One bearing housing is to serve two joints of a glazing robot: the steering pivot, and the pivot on which a gripped pane turns.

- It holds two taper roller bearings, 45 x 75 x 20 mm, with a 58 x 75 x 7 mm seal outside each.
- Worst load: a 600 kg pane held at any lean, its centre 132 mm ahead of the housing's mid-length and up to 150 mm off the axis.
- It passes through a 90.4 mm hole in a steel plate and is held by eight M8 screws on a 110 mm circle.
- On the pane's pivot, a locking pin works parallel to the axis; nothing may reach beyond 75 mm radius on the screws' side.
- It must take an M6 grease nipple that feeds both bearings.
- Rain and site dirt. Two per machine, 120 a year.

Leaning and off centre, the pane hangs up to 200 mm from the housing's middle. It loads the bearings with 5,886 N x 0.2 m = 1.18 kN m, so they need some distance between them. A 40 mm land between the seats puts their centres 60 mm apart, and the couple is about 20 kN on each.

The housing is turned from C45 hollow bar and zinc plated. Its body is 90 mm across to enter the plate, which leaves 7.5 mm of wall round the 75 mm seats. Each seat is 27 mm deep, so bearing and seal share one bore. The land is bored to 66 mm: its shoulders back the outer rings and take their thrust. Total length is 94 mm.

A flange of 130 x 12 mm carries eight 9 mm holes and stays well inside the 75 mm limit. The nipple's hole enters at mid-length, between the bearings, so grease goes both ways.

The model, in build123d:

```python
"""Bearing hub."""

import math
from build123d import *

HUB_L, HUB_D, HUB_FLANGE, HUB_FLANGE_T, HUB_SCREW_R, HUB_SCREWS = 94, 90, 130, 12, 55, 8
SEAT_FIT = 0.03
TAPER_D = 75
TAPER_W = 20
SEAL_W = 7
LOW = (Align.CENTER, Align.CENTER, Align.MIN)


def polar(r, degrees):
    return r * math.cos(math.radians(degrees)), r * math.sin(math.radians(degrees))


def circle_of(r, count, start=0):
    return [polar(r, start + 360 * k / count) for k in range(count)]


def aim(at, way):
    """A place whose z points that way."""
    return Plane(origin=at, z_dir=way).location


def bore(at, way, d, depth):
    """A hole in the open part."""
    with Locations(aim(at, way)):
        Cylinder(d / 2, depth, align=LOW, mode=Mode.SUBTRACT)


seat, land, body = (TAPER_D - SEAT_FIT) / 2, 33, HUB_D / 2
with BuildPart() as part:
    with BuildSketch(Plane.XZ):
        Polygon((seat + 1, 0), (HUB_FLANGE / 2 - 1, 0), (HUB_FLANGE / 2, 1), (HUB_FLANGE / 2, HUB_FLANGE_T), (body, HUB_FLANGE_T), (body, HUB_L - 1), (body - 1, HUB_L), (seat + 1, HUB_L),
                (seat, HUB_L - 1), (seat, HUB_L - SEAL_W - TAPER_W), (land, HUB_L - SEAL_W - TAPER_W), (land, SEAL_W + TAPER_W), (seat, SEAL_W + TAPER_W), (seat, 1), align=None)
    revolve(axis=Axis.Z)
    with Locations(*circle_of(HUB_SCREW_R, HUB_SCREWS)):
        Cylinder(4.5, HUB_FLANGE_T, align=LOW, mode=Mode.SUBTRACT)
    bore((0, 0, HUB_L / 2), (1, 0, 0), 6, HUB_D)  # grease nipple

result = part.part
```
